A control lid on a robot mower turns on two short pins, and this block holds them. It stands on a flat plastic floor 2.5 mm thick. The datum is the floor's top, midway between two 3.3 mm screw holes that lie 27 mm to each side. Screws, 2.9 × 9.5, come up from below.

The pins are 3 × 14 mm grooved pins. Their common axis lies 22 mm behind the datum and 12.5 above it, with the pins centred 27 mm to each side. On each pin the lid has two knuckles with 5.1 mm between them. The knuckles turn freely; the pins must stay put.

The lid opens 90° and must stop there. Its rim then stands upright 1 mm behind the axis and reaches down to 3.5 mm above the floor. In line with the gap between each pair of knuckles the rim has a notch, 4.7 mm wide and 2.3 mm deep, which leaves room for an ear up to 3.3 mm behind the axis. A careless hand may push the open lid with 20 N, 180 mm up. It gets wet. Make 2,000 a year.

The stop sets the size. A push of 20 N at 180 mm is 3.6 N m, and the rim meets the block only about 7.5 mm below the axis, so it presses with 480 N. A wall 70 mm long and 3 mm thick takes that at about 11 MPa. The pins push back as hard and bend each ear at about 40 MPa above its rib, which PA6-GF30 carries.

The same moment tries to lift the front of the block. From the rear edge to the screws is 26 mm, so each screw pulls about 70 N. They thread 7 mm deep into 6 mm bosses.

Two ears, 4.2 mm wide at the foot and slightly tapered, stand between the lid's knuckles with about 0.6 mm on each side. Ribs 3 mm thick tie them to the bosses, and everything shares a 2.5 mm base. It is moulded flat, without slides. Both pin holes are then drilled in line at 3 mm, so that the grooves grip here and the lid turns.

The model, in CadQuery:

```python
"""Hinge block. The brief's datum is at x = -62, y = 0, z = 298.5; -x is to the rear and z is up."""

from math import atan2, degrees, hypot, radians, tan
import cadquery as cq

THIN = 2.5
DRAFT, LEAST_DRAFT = 0.75, 0.55
ROOT_R = 0.7
PILOT = {2.9: 2.3, 3.5: 2.8, 4.2: 3.3}  # cored holes for thread-forming screws
TRAY_Z = 298.5
PANEL_LOW = 312
HINGE_X = -84
HINGE_Z = 311
HINGE_Y = 27
HINGE_PIN = 3
HINGE_SCREW_X = -62
HINGE_EAR_R = 3
HINGE_EAR_W = 4.2


def slope(angle):
    return tan(radians(angle))


def pins(points, z0, z1, d, draft):
    """Round posts or holes, d across at z1 and widening by the draft towards z0."""
    height = z1 - z0
    pin = cq.Solid.makeCone(d / 2 + height * slope(draft), d / 2, height)
    return (
        cq.Workplane("XY", origin=(0, 0, z0))
        .pushPoints(points)
        .eachpoint(lambda loc: pin.moved(loc), useLocalCoordinates=True)
    )


def cored(points, mouth, floor, d):
    """Moulded holes, d across half-way down, with the least draft."""
    return pins(points, mouth, floor, d - abs(floor - mouth) * slope(LEAST_DRAFT), LEAST_DRAFT)


def web(a, b, z0, z1, thick=1.6, draft=LEAST_DRAFT):
    """A drafted rib from a to b, rooted at z0, this thick at its free edge z1."""
    root = thick / 2 + (z1 - z0) * slope(draft)
    dx, dy = b[0] - a[0], b[1] - a[1]
    return (
        cq.Workplane("XY", origin=((a[0] + b[0]) / 2, (a[1] + b[1]) / 2, z0))
        .transformed(rotate=(0, 0, degrees(atan2(dy, dx))))
        .rect(hypot(dx, dy), 2 * root)
        .extrude(z1 - z0, taper=draft)
    )


HINGE_SCREWS = [(HINGE_SCREW_X, -HINGE_Y), (HINGE_SCREW_X, HINGE_Y)]


def hinge_block_moulding():
    back, front, half, top = HINGE_X - 4, HINGE_SCREW_X + 4.5, HINGE_Y + 9, TRAY_Z + 9
    buffer = HINGE_X - (PANEL_LOW - HINGE_Z) + 1.5
    ears = (
        cq.Workplane("XY", origin=(0, 0, TRAY_Z + 1))
        .pushPoints([(HINGE_X, -HINGE_Y), (HINGE_X, HINGE_Y)])
        .rect(2 * HINGE_EAR_R + 0.3, HINGE_EAR_W)
        .extrude(HINGE_Z + HINGE_EAR_R - TRAY_Z - 1, taper=DRAFT)
        .edges("|Y")
        .edges(">Z")
        .fillet(HINGE_EAR_R - 0.2)
    )
    outline = cq.Sketch().rect(front - back, 2 * half).vertices().fillet(1.5)
    block = (
        cq.Workplane("XY", origin=((front + back) / 2, 0, TRAY_Z))
        .placeSketch(outline)
        .extrude(THIN, taper=DRAFT)
        .union(ears)
        .union(web((buffer, 1 - half), (buffer, half - 1), TRAY_Z + 1, HINGE_Z - 6, 2.9))  # the open lid's rim lands on this wall
    )
    for x, y in HINGE_SCREWS:
        block = block.union(web((HINGE_X, y), (x - 1, y), TRAY_Z + 1, top - 0.5, 3))
    block = block.union(pins(HINGE_SCREWS, TRAY_Z + 1, top, 6, DRAFT))

    # the roots of the ears, walls and posts, inside the plate's outline
    roots = cq.selectors.BoxSelector(
        (back + 0.5, 0.5 - half, TRAY_Z + THIN - 0.01),
        (front - 0.5, half - 0.5, TRAY_Z + THIN + 0.01),
        boundingbox=True,
    )
    block = block.edges(roots).fillet(ROOT_R)
    return block.cut(cored(HINGE_SCREWS, TRAY_Z, top - 1, PILOT[2.9]))


hinge_holes = (
    cq.Workplane("XZ", origin=(HINGE_X, 0, HINGE_Z))
    .circle(HINGE_PIN / 2)
    .extrude(HINGE_Y + HINGE_EAR_W, both=True)
)

result = hinge_block_moulding().cut(hinge_holes)
```
